- Holds down two batteries of 40 kg, side by side in a small crane's chassis.
- Datum: midpoint between them. Their facing sides are 14 mm apart.
- Each battery is 329 mm wide and 265 mm high. A sill stands 4 mm outside it, 100 mm high from the battery's foot, with a sponge strip between.
- Two posts stand in that gap, 45 mm ahead of and behind the datum. They end 4 mm above the battery tops, with M8 threads.
- Sponge strips, 20 wide, 124 long and 6 thick, go between this part and each battery.
- Nearest live poles: 18 mm diameter, 55 mm ahead of the datum and 51.5 mm to each side.
- Load: bumps that try to lift each battery with its own weight.
- Some acid mist and damp.
- 40 needed a year.

One plate across the gap can hold both batteries, with the sills' help: it grips only their inner edges, so a bump can swing a battery's outer side up, but after about 5 mm the battery's foot jams against the sill. It is 64 mm wide, so it reaches 25 mm over each one, enough to cover the 20 mm strip, and stays 10 mm clear of the poles. At 140 mm long it covers the strips and both posts. Screwed down on the posts, it squeezes the 6 mm sponge to 4 mm, so the posts set the pressure and the screws cannot crush a battery case.

Strength is no issue. A 392 N lift on each side, 22 mm from the screws, gives about 12 MPa in 6 mm S235, so plain mild steel serves. The plate is laser cut with 8 mm corner radii and two 9 mm holes, and painted against the damp.

The part in build123d (millimetres):

```python
"""Battery clamp."""

import math
from functools import cache
from build123d import *

def tan(a): return math.tan(math.radians(a))


CLEAR = {3: 3.4, 4: 4.5, 5: 5.5, 6: 6.6, 8: 9, 10: 11, 12: 13.5, 16: 17.5, 20: 20.5}
CLAMP = (140, 64)
CLAMP_T = 6
POSTS = (-45, 45)
Z = Vector(0, 0, 1)


def outline(*nodes):
    """A face, anticlockwise. (x, y) is a corner, (x, y, r) a rounded corner, (x, y, -r) an arc of radius r about that point."""
    at = [Vector(n[0], n[1]) for n in nodes]
    r = [n[2] if len(n) > 2 else 0 for n in nodes]
    runs = []
    for i in range(len(at)):
        j = (i + 1) % len(at)
        ri, rj, span = max(-r[i], 0), max(-r[j], 0), at[j] - at[i]
        out = span.normalized().rotate(Axis.Z, -90 - math.degrees(math.asin((rj - ri) / span.length)))
        runs.append([at[i] + out * ri, at[j] + out * rj])
    ways, edges = [(b - a).normalized() for a, b in runs], []
    for i in range(len(at)):
        if r[i] > 0:
            back = r[i] * tan(ways[i - 1].get_angle(ways[i]) / 2)
            runs[i - 1][1], runs[i][0] = at[i] - ways[i - 1] * back, at[i] + ways[i] * back
    for i in range(len(at)):
        if r[i]:
            edges.append(Edge.make_tangent_arc(runs[i - 1][1], ways[i - 1], runs[i][0]))
        edges.append(Edge.make_line(*runs[i]))
    return Face(Wire(edges))


def oblong(x0, y0, x1, y1, r=0):
    return outline((x0, y0, r), (x1, y0, r), (x1, y1, r), (x0, y1, r))


def holes(d, *points):
    """Through holes along z."""
    with Locations(*points):
        Hole(d / 2)


@cache
def make_battery_clamp():
    with BuildPart() as p:
        extrude(oblong(-CLAMP[0] / 2, -CLAMP[1] / 2, CLAMP[0] / 2, CLAMP[1] / 2, 8), CLAMP_T, Z)
        holes(CLEAR[8], *((x, 0) for x in POSTS))
    return p.part


result = make_battery_clamp()
```
